Design the plate that carries a robot's turret on its waist reducer and also ends the waist's travel. Heights are from the reducer's output face, upward positive.

- Output: 62 mm, standing 2.5 mm above a fixed 74 mm housing; eight M4 on 46 mm.
- Turret: seat at +3.5, 90 mm pilot bore, 111 mm recess; six M4 on 99 mm, driven from below, at 25°, 70°, 160°, 250°, 295° and 340°, and a 5 mm dowel on that circle at 205°. Angles run anticlockwise, seen from above, from the point opposite the stop tooth at mid-travel.
- A 20 mm cable tube hangs on the axis. A cable collar with a 28.2 mm bore and a 5 mm skirt caps the plate at +13.5.
- Stop tooth, on a steel shoe held between two rubber arcs: 20° wide, radii 37.3 to 52.7 mm, top at −7.2. The shoe's shoulders end at −12.2, the arcs and the lugs behind them at −12.5.
- Free travel ends at ±162° from the position opposite the tooth. The shoe then gives up to 18 mm (23°), with 3.2 kN at most.
- 200 a year.

Nearly every interface is round and shares one axis, so the plate is turned from 6061-T6, then drilled, and milled round the stop. It is anodised.

A 62 mm recess, 2 mm deep, centres it on the output, and a 90 mm spigot centres the turret. Both sets of M4 screws keep 6 mm of metal under their heads. A 28 mm boss gives the cable tube 13.5 mm of bonded length and takes the collar.

The stop is a dog left standing under the rim, 5 mm high. Travel to ±162° against a 20° tooth leaves it 16° wide, with radial flanks. It overlaps the tooth by 4.3 mm and clears the shoulders by 0.7 mm. With 3.2 kN acting 2.85 mm below its root, a section 16.5 mm deep and 13 mm long sees 3200 × 2.85 × 6 / (16.5 × 13²) = 20 MPa.

The model, in CadQuery:

```python
"""Waist plate. Heights are from the pedestal's foot, which puts the reducer's output face at 184.5."""

import math
import cadquery as cq


def polar(r, angle):
    return r * math.cos(math.radians(angle)), r * math.sin(math.radians(angle))


J1 = 20
J1_RANGE = (-160, 160)
OVERTRAVEL = 2  # from a software limit to its buffer
PEDESTAL_H = 160
CLEAR = {2: 2.4, 2.5: 2.9, 3: 3.4, 4: 4.5, 5: 5.5}
LEAD_IN = 0.5
SLIP = 0.03
BOND = 0.05
PRESS = 0.02

UNIT_20_BODY = 74
UNIT_20_NOSE = 34.5
UNIT_20_OUTPUT_D = 62
UNIT_20_DRIVING = (46, 8, 4)  # circle, number, thread
PILOT = 2  # how far an output enters its link
DOWEL = 5
J1_SEAT = 150
J1_OUTPUT = J1_SEAT + UNIT_20_NOSE
WAIST_D, WAIST_SPIGOT_D, WAIST_BOSS_D = 110, 90, 28
WAIST_UNDER, WAIST_SCREW_SEAT, WAIST_TOP, WAIST_SPIGOT, WAIST_BOSS = 178, 182, 188, 191, 198
J1_TUBE_D = 20
J1_STOP_ANGLE = -75
J1_BUFFER_T = 12
SHOE_TOOTH = 10
J1_LUG_TOP = PEDESTAL_H + J1_BUFFER_T
TURRET_SCREW_R, TURRET_SCREW_ANGLES = 49.5, (0, 90, 135, 180, 225, 270)  # from the shoe's middle while the waist stands at J1, where the driver passes the rubber arcs
TURRET_SCREWS = [polar(TURRET_SCREW_R, J1_STOP_ANGLE + angle + 90 - J1) for angle in TURRET_SCREW_ANGLES]
WAIST_DOWEL = polar(TURRET_SCREW_R, 40)
J1_DOG_END = J1_LUG_TOP + 1


def level(z):
    return cq.Workplane("XY", origin=(0, 0, z))


def turned(profile):
    """The solid of (diameter, height) corners, revolved about the z axis."""
    return cq.Workplane("XZ").polyline([(d / 2, z) for d, z in profile]).close().revolve(360, (0, 0), (0, 1))


def bore_profile(mouth, steps):
    """A stepped bore: (diameter, height of its floor) from the mouth inward, each step with a lead-in."""
    z, profile = mouth, []
    for d, floor in steps:
        profile += [(d + 2 * LEAD_IN, z), (d, z + LEAD_IN), (d, floor)]
        z = floor
    return profile


def spigot(d, root, tip):
    """A shaft's end with its lead-in, from the shoulder to the tip."""
    return [(d, root), (d, tip - LEAD_IN), (d - 2 * LEAD_IN, tip)]


def j1_dog():
    """The block under the waist plate whose flanks come to lie flat on the shoe's tooth."""
    half = 180 - J1_RANGE[1] - OVERTRAVEL - SHOE_TOOTH
    middle = J1_STOP_ANGLE - 90
    inner, outer = (
        [polar(r, angle) for angle in (middle - half, middle, middle + half)]
        for r in (UNIT_20_OUTPUT_D / 2, WAIST_D / 2 + 2)
    )
    return (
        level(J1_DOG_END)
        .moveTo(*inner[0])
        .lineTo(*outer[0])
        .threePointArc(outer[1], outer[2])
        .lineTo(*inner[2])
        .threePointArc(inner[1], inner[0])
        .close()
        .extrude(WAIST_UNDER - J1_DOG_END)
    )


outside = [
    (WAIST_D, J1_DOG_END),
    (WAIST_D, WAIST_TOP),
    *spigot(WAIST_SPIGOT_D - SLIP, WAIST_TOP, WAIST_SPIGOT),
    *spigot(WAIST_BOSS_D, WAIST_SPIGOT, WAIST_BOSS),
]
inside = bore_profile(
    J1_DOG_END,
    [(UNIT_20_BODY + 3, J1_OUTPUT - PILOT), (UNIT_20_OUTPUT_D, J1_OUTPUT), (J1_TUBE_D + BOND, WAIST_BOSS)],
)
plate = turned(outside + inside[::-1])

# Only the dog reaches below the underside
relief = level(J1_DOG_END).circle((WAIST_D + 1) / 2).extrude(WAIST_UNDER - J1_DOG_END)
plate = plate.cut(relief.cut(j1_dog()))

# Screws into the reducer's output
circle, count, thread = UNIT_20_DRIVING
plate = (
    plate.copyWorkplane(level(WAIST_SPIGOT))
    .polarArray(circle / 2, 180 / count, 360, count)
    .cboreHole(CLEAR[thread], 8, WAIST_SPIGOT - (J1_OUTPUT + 6))
)

# Turret screws, their heads sunk from below
plate = plate.copyWorkplane(level(WAIST_TOP)).pushPoints(TURRET_SCREWS).hole(CLEAR[4])
heads = level(WAIST_UNDER).pushPoints(TURRET_SCREWS).circle(8 / 2).extrude(WAIST_SCREW_SEAT - WAIST_UNDER)
plate = plate.cut(heads)

# Reamed dowel hole; the drill that goes first runs 1 deeper
ream = DOWEL - PRESS
core = round(ream - 0.22, 1)
ream_end = WAIST_TOP - 6
dowel_hole = turned([
    (0, WAIST_TOP),
    (ream, WAIST_TOP),
    (ream, ream_end),
    (core, ream_end),
    (core, ream_end - 1),
    (0, ream_end - 1 - core / 2 * math.tan(math.radians(20))),
])
plate = plate.cut(dowel_hole.translate((*WAIST_DOWEL, 0)))

result = plate
```
